- Keeps two magnet-holding discs apart at the right distance.
- Four discs, each 13.5 mm thick, share a height of 150 mm evenly, with their outer faces at 0 and 150. Four spacers stand in each of the three gaps.
- Each one surrounds a 10 mm post, which passes through 10.2 mm holes in the discs.
- The nearest magnet bar is 12.4 mm from the post's axis.
- Load: the discs above weigh up to 14 N, and pushing a magnet in adds about 55 N for each of those discs. Later a squeezed sponge presses on the top disc instead, with perhaps 300 N. At worst one spacer takes it all.
- Must not be magnetic. Dry and closed in, 4 to 40 °C.
- 3,600 a year.

The length follows from the stack: (150 - 4 x 13.5) / 3 = 32 mm. It is the only size that matters much, so the part is a plain piece of 6061 tube, faced to length on a lathe and tumbled to take off the burrs.

The bore is 11 mm and drops over the 10 mm post without care. The outside is 14 mm, which overlaps the disc's 10.2 mm hole by 1.9 mm a side and stays well clear of the magnets. Its end face has 59 mm², so even 314 N on one spacer makes only about 5 MPa. Aluminium is strong enough by far, and the magnets don't pull it out of place during assembly.

CAD program (CadQuery, mm):

```python
"""Spacer."""

import cadquery as cq

BAR_H = 150
CARRIERS = 4
CARRIER_T = 13.5
CARRIER_STEP = (BAR_H - CARRIER_T) / (CARRIERS - 1)
SPACER_D = 14
SPACER_BORE = 11
SPACER_H = CARRIER_STEP - CARRIER_T

result = (
    cq.Workplane("XY")
    .circle(SPACER_D / 2)
    .circle(SPACER_BORE / 2)
    .extrude(SPACER_H)
)
```
